- Task: hang a drone's camera gimbal from its rubber dampers, close the electronics box on top of the gimbal, and help to cool it.
- Datum: centre of the box.
- Dampers: four at x = ±14, y = ±26, above the part. Their necks are 4.5 mm and grip 1.5 mm sheet; their ends below it are 6.4 mm across.
- Box: 38 × 38 mm, below the part, with M2 threads at (±16, ±16).
- Controller board: 22 × 31 mm, bonded to the underside through a thermal pad. It gives off 5 W.
- Load: 0.14 kg in all, up to 12 N at touchdown.
- Rotor wash passes over it; light rain.
- Yearly need: 500.

Five watts have to leave through this plate, so it is aluminium, not plastic. The dampers' necks fix the sheet at 1.5 mm, which is far stronger than 12 N needs. With holes only and no bends, it is laser-cut flat; black anodising helps it to shed heat.

The outline is 54 × 64 mm, larger than the box. That leaves 6 mm from the dampers' centres to the nearest edge, and adds cooling area: the part outside the box has both faces in the air.

The dampers' centres lie 7 mm beyond the box's wall, so their 6.4 mm ends clear it by 3.8 mm. Four 2.4 mm holes take the M2 screws. Corners are rounded to 8 mm, since hands and leads pass close by.

The part in CadQuery (millimetres):

```python
"""Gimbal plate."""

import cadquery as cq

M2_CLEAR = 2.4
PLATE_T = 1.5
INSIDE_R = 4
DAMPERS = [(x, y) for x in (-14, 14) for y in (-26, 26)]
DAMPER_NECK = 4.5
GIMBAL_PLATE = (54, 64)
BOX_SCREW_PITCH = 32


def grid(x_pitch, y_pitch):
    return [(x * x_pitch / 2, y * y_pitch / 2) for x in (-1, 1) for y in (-1, 1)]


BOX_SCREWS = grid(BOX_SCREW_PITCH, BOX_SCREW_PITCH)

plate = (
    cq.Workplane("XY")
    .box(*GIMBAL_PLATE, PLATE_T, centered=(True, True, False))
    .edges("|Z")
    .fillet(2 * INSIDE_R)
    .faces(">Z")
    .workplane()
    .pushPoints(DAMPERS)
    .hole(DAMPER_NECK)
    .faces(">Z")
    .workplane()
    .pushPoints(BOX_SCREWS)
    .hole(M2_CLEAR)
)

result = plate
```
